A walking exoskeleton moves each leg sideways with an upright linear actuator beside the back plate. This part hangs the actuator on that plate. Datum: the centre of the actuator's trunnion axis, which runs fore and aft.

- Actuator: body 46 mm across, with flats 44 mm apart at the trunnions, open toward its lower end. It swings 5° either way on 8 mm pins, in bushes 10 mm outside with 1 mm flanges.
- Back plate: 12 mm thick aluminium. Its rear face is 6 mm ahead of the datum and its upright edge 52 mm inboard. Only a strip 34 mm wide behind that edge is solid; it may be drilled.
- Backpack: its front face is 7 mm behind the datum and its side 48 mm inboard.
- Load: 2,400 N up or down at the trunnions, reversing with every step.
- The actuator must go in from above with the part already on the plate.
- Dry indoor use. Two needed a year, one for each side.

The load hangs well outboard of a narrow strip, so the joint to the plate decides this part. I mill it from a block of 42CrMo4, 36 mm high and bought quenched and tempered to at least 900 MPa, so foot and fork are one piece. It is blackened and oiled against rust.

The 12 mm foot lies on the plate's rear face and ends 33 mm in from the edge, within the solid strip. Two M6 threads at 64 mm clamp it. Two 8 mm dowels at 78 mm, 22 mm apart, can take the moment alone: 2,400 x 78 / 22 = 8.5 kN each. Through the dowel holes the foot sees at most 2,400 x 78 = 187 N m on about 1,240 mm³, or 150 MPa. Reversing with every step, that is too much for 7075: it stands about 160 MPa for long life as a smooth bar, and about half of that at a loaded dowel hole. The 42CrMo4 stands about 200 MPa there, so 12 mm is enough. The price is weight: 0.45 kg for each yoke, against 0.16 kg in 7075. Outside the plate's edge a step thickens the arm to 21 mm. The step's face stands 0.5 mm clear of that edge. If it touched, it could keep the dowel holes from lining up, since the distance from there to the dowels may be 0.2 mm out on each of the two parts, 0.4 mm together.

The fork opens 46.2 mm, enough for the 46 mm body and for the bush flanges against its flats. Its ears are 6 mm thick with 10 mm holes, reamed in line so that the two pins share an axis. The fork is open above and below, so the actuator can be lowered in.

The model, in OpenSCAD:

```openscad
// Waist yoke, of 42CrMo4 quenched and tempered to at least 900 MPa.

$fn = 96;

WAIST_Y = 165;
PLATE = 12;  // all leg plates and the back plate
DOWEL_D = 8;
TRUNNION_D = 8;
STRUT_X = 174;
WAIST_REACH = 271;
YOKE_H = 36;
YOKE_GAP = 46.2;
YOKE_EAR = 6;
YOKE_TIP = 14;
YOKE_THROAT = 31;
BACK_Y = 147;  // front face of the back plate
BACK_HALF = 122;
EDGE_GAP = 0.5;  // between the back plate's edge and the step, so that the dowels alone locate the yoke
YOKE_SCREWS = [[110, WAIST_REACH - 10], [110, WAIST_REACH + 10]];
YOKE_DOWELS = [[96, WAIST_REACH - 11], [96, WAIST_REACH + 11]];

function xy(c) = [c[0], c[1]];
function unit(v) = v / norm(v);

// The points of an arc of radius r that rounds corner p between its neighbours a and b.
function arc(a, p, b, r) =
    let (
        u = unit(a - p),
        v = unit(b - p),
        half = acos(u * v) / 2,
        centre = p + unit(u + v) * r / sin(half),
        start = p + u * r / tan(half) - centre,
        from = atan2(start[1], start[0]),
        turn = (v[0] * u[1] - v[1] * u[0] > 0 ? 1 : -1) * (180 - 2 * half),
        steps = ceil($fn * abs(turn) / 360)
    )
    [for (i = [0:steps]) centre + r * [cos(from + turn * i / steps), sin(from + turn * i / steps)]];

// A closed outline through corners [x, y] or [x, y, radius].
module outline(corners) {
    n = len(corners);
    polygon([
        for (i = [0:n - 1])
            let (c = corners[i])
            each len(c) > 2
                ? arc(xy(corners[(i + n - 1) % n]), xy(c), xy(corners[(i + 1) % n]), c[2])
                : [c]
    ]);
}

// Holes along y through points [x, z].
module through(points, d) {
    for (p = points)
        translate([p[0], 0, p[1]])
            rotate([90, 0, 0])
                cylinder(d = d, h = 2 * YOKE_GAP, center = true);
}

// The corners of a yoke's fork in plan, from one ear's outside round to the other's.
inner = YOKE_GAP / 2;
outer = YOKE_GAP / 2 + YOKE_EAR;
yoke_ears = [
    [-28, -outer, 16], [YOKE_TIP, -outer], [YOKE_TIP, -inner], [-YOKE_THROAT, -inner, 20],
    [-YOKE_THROAT, inner, 20], [YOKE_TIP, inner], [YOKE_TIP, outer], [-28, outer, 16]
];

module finish_ears() {
    rotate([90, 0, 0])
        linear_extrude(height = 2 * YOKE_GAP, center = true)
            translate([YOKE_TIP - YOKE_H / 2, 0])
                difference() {
                    translate([0, -YOKE_H])
                        square([YOKE_H, 2 * YOKE_H]);
                    circle(d = YOKE_H);
                }
    through([[0, 0]], TRUNNION_D + 2);
}

edge = BACK_HALF + EDGE_GAP - STRUT_X;  // the step's face
foot = YOKE_DOWELS[0][0] - 7 - STRUT_X;  // the foot's end
half = WAIST_Y - BACK_Y - PLATE;  // the foot's half thickness

module waist_yoke_plan() {
    outline(concat(
        [[foot, half], [foot, -half], [edge, -half], [edge, -half - 9], [-42, -half - 9, 9]],
        yoke_ears,
        [[-45, half, 9]]
    ));
}

difference() {
    linear_extrude(height = YOKE_H, center = true)
        waist_yoke_plan();
    finish_ears();
    for (holes = [[YOKE_SCREWS, 6], [YOKE_DOWELS, DOWEL_D]])
        through([for (p = holes[0]) p - [STRUT_X, WAIST_REACH]], holes[1]);
}
```
